This member crosses the base of a combat robot's welded cage and carries the rear of two battery boxes. One is needed a year.

Measured from its middle, with y to the left:
- It fits between two side rails of 25 mm square tube, whose facing sides are at y ±347. Its top and bottom must be level with theirs.
- Two 25 mm rails are welded to its front face at y ±195. A 25 mm tube meets each face at y 0.
- The boxes rest on top. Their 2 mm floors hold captive M6 nuts, 4 mm high, at y ±71 and ±135 over the member's centre line. The boxes arrive closed, so they are fastened from below.
- A firing ram presses down with up to 2.6 kN in all, through the two rails at ±195 and the tube at the middle of the front face.
- It is painted with the cage, and works in dirt and shock.

The neighbours' level faces call for a 25 mm section. Square S235 tube with a 2 mm wall welds to them directly and needs only two square saw cuts, 694 mm apart.

The boxes are closed, so the screws must come up through the tube. Each place has a 6.6 mm hole in the top wall and an 11 mm hole in the bottom wall. The 10 mm head of an M6 cap screw passes the lower hole and bears under the top wall. It therefore clamps only that wall and the box floor, 4 mm of steel, and cannot crush the tube. A screw 8 mm long just fills wall, box floor and nut.

The holes leave a section of about 800 mm³. With the ends counted as hinges and all the load on the rails, 1,300 N × 152 mm would give 247 MPa there, over the 235 MPa yield, and a share through the middle tube adds to it. The member therefore relies on its welded ends, and is to be tested from low gas pressure upward.

CAD program (build123d, mm):

```python
"""Rear cross member.

Here x runs to the left from the member's right end, so the brief's y is x - 347; y runs rearward, and z up from mid-height.
"""

from build123d import *

X = Vector(1, 0, 0)
Z = Vector(0, 0, 1)
SIDES = (-1, 1)  # right, left
ON_BASE = (Align.CENTER, Align.CENTER, Align.MIN)
CLEAR = {3: 3.4, 4: 4.5, 5: 5.5, 6: 6.6, 8: 9}  # clearance holes
TUBE, TUBE_R = 25, 3
TUBE_WALL = 2
HALF = TUBE / 2
GROUND_GAP = 50
BASE_Z = GROUND_GAP + HALF
SIDE_Y = 359.5
REAR_CROSS_X = -251
BOX_Y = 103
BOX_SCREW_Y, BOX_SCREW_ACCESS = 32, 11


def at(origin, x_dir=X, z_dir=Z):
    return Location(Plane(Vector(origin), x_dir, z_dir))


def left(v, side=-1):
    return Vector(v.X, side * v.Y, v.Z)


class Member:
    """A length of square tube from a to b, between two saw cuts with the normals start and end."""

    def __init__(self, a, b, start=None, end=None, up=Z):
        self.a, self.b = Vector(a), Vector(b)
        self.along = (self.b - self.a).normalized()
        self.up = (up - self.along * up.dot(self.along)).normalized()
        self.across = self.up.cross(self.along)
        self.length = (self.b - self.a).length
        self.place = at(self.a, self.along, self.up)
        self.cuts = [self.local(n or self.along) for n in (start, end)]

    def local(self, normal):
        n = Vector(normal.dot(self.along), normal.dot(self.across), normal.dot(self.up))
        return n if n.X > 0 else -n

    def both(self):
        """Right and left copy of a level tube: the right one is turned over."""
        return [at(left(self.a), left(self.along), -left(self.up)), self.place]

    def both_ends(self):
        """Right and left copy of a tube with parallel cuts: the right one is turned end for end."""
        return [at(left(self.b), -left(self.along), -left(self.up)), self.place]


REAR_CROSS = Member((REAR_CROSS_X, HALF - SIDE_Y, BASE_Z), (REAR_CROSS_X, SIDE_Y - HALF, BASE_Z))
BOX_HOLES_ALONG = [s * BOX_Y + j * BOX_SCREW_Y for s in SIDES for j in SIDES]


def rod(start, way, d, length, mode=Mode.ADD):
    with Locations(Plane(Vector(start), z_dir=way)):
        Cylinder(d / 2, length, align=ON_BASE, mode=mode)


def bore(start, way, d, length):
    rod(start, way, d, length, Mode.SUBTRACT)


def box_holes(member):
    """Each screw's head passes the tube's bottom wall and bears under its top wall."""
    return [((member.length / 2 + y, 0, side * HALF), Z * -side, d, TUBE_WALL) for side, d in ((1, CLEAR[6]), (-1, BOX_SCREW_ACCESS)) for y in BOX_HOLES_ALONG]


member = REAR_CROSS
size = TUBE
wall = TUBE_WALL
radius = TUBE_R
holes = box_holes(REAR_CROSS)

with BuildPart() as tube:
    with BuildSketch(Plane.YZ.offset(-2 * size)):
        RectangleRounded(size, size, radius)
        RectangleRounded(size - 2 * wall, size - 2 * wall, radius - wall, mode=Mode.SUBTRACT)
    extrude(amount=member.length + 4 * size)
    split(bisect_by=Plane((0, 0, 0), z_dir=member.cuts[0]), keep=Keep.TOP)
    split(bisect_by=Plane((member.length, 0, 0), z_dir=member.cuts[1]), keep=Keep.BOTTOM)
    for hole in holes:
        bore(*hole)

result = tube.part
```
